Design the moving half of a small lid hinge. There are six in a robot, so 6,000 a year.

All sizes are from the hinge axis. The fixed half is a knuckle 18 mm wide with a radius of 4 mm; its stem goes straight down and reaches 4 mm inboard. The pin measures 3.94 mm and passes right through. The lid's structure ends in a flat finger, 15.5 mm wide and centred on the knuckle. Its underside is 6 mm below the axis and it starts 9 mm inboard. It has M3 threads 14 and 24 mm inboard, open from below.

The lid's round back leaves a radius of 4.5 mm free about the axis, and its skin is 4.5 mm above the axis elsewhere. The lid opens 95 degrees. When someone pulls at a locked lid, one hinge carries 125 N. Drinks get spilled here.

Spilled drinks and a bare pin hole call for stainless steel. The leaf is a U of 1.5 mm type 304, laser-cut, with both ears bent up.

The U is 22 mm wide outside and 19 mm inside, which leaves 0.5 mm on each side of the knuckle. Between the bends 16 mm stays flat, so the 15.5 mm finger beds down between the ears. The base lies under the finger, with two 3.2 mm holes for its screws. It stops 8 mm short of the axis, 4 mm clear of the stem.

Only the ears go on to the axis. They end in a 4 mm radius about it, 0.5 mm inside the lid's back, which turns with them.

The pin's two holes are reamed to 4 mm in one pass after bending, so they line up whatever the bends did. At 125 N the pin presses on them with 125 / (2 x 4 x 1.5) = 10 MPa.

CAD program (CadQuery, mm):

```python
"""Hinge leaf. About the hinge's axis, which is y."""

import cadquery as cq

RIB_Z = 627
HINGE_Z = 633
KNUCKLE_R = 4
PIN_D = 4
LEAF_T, LEAF_W, LEAF_BACK, LEAF_FRONT, LEAF_SCREWS = 1.5, 22, -29, -8, (-24, -14)
TAPPING_CLEAR = 3.2


base, top = RIB_Z - LEAF_T - HINGE_Z, KNUCKLE_R


def block(width, bottom, radius):
    """A block as long as the leaf, up to its top, with its lower long edges rounded."""
    return (
        cq.Workplane("XY", origin=(LEAF_BACK, 0, bottom))
        .box(LEAF_FRONT - LEAF_BACK, width, top - bottom, centered=(False, True, False))
        .edges("|X and <Z")
        .fillet(radius)
    )


def knuckle(y):
    """A knuckle plate, from y toward -y."""
    return (
        cq.Workplane("XZ", origin=(0, y, 0))
        .center(LEAF_FRONT, 0)
        .slot2D(2 * (KNUCKLE_R - LEAF_FRONT), 2 * KNUCKLE_R)
        .extrude(LEAF_T)
    )


pin = cq.Workplane("XZ", origin=(0, LEAF_W / 2, 0)).circle(PIN_D / 2).extrude(LEAF_W)
screws = (
    cq.Workplane("XY", origin=(0, 0, base))
    .pushPoints([(x, 0) for x in LEAF_SCREWS])
    .circle(TAPPING_CLEAR / 2)
    .extrude(LEAF_T)
)

leaf = (
    block(LEAF_W, base, 2 * LEAF_T)
    .cut(block(LEAF_W - 2 * LEAF_T, base + LEAF_T, LEAF_T))
    .union(knuckle(LEAF_W / 2))
    .union(knuckle(LEAF_T - LEAF_W / 2))
    .cut(pin)
    .cut(screws)
)

result = leaf
```
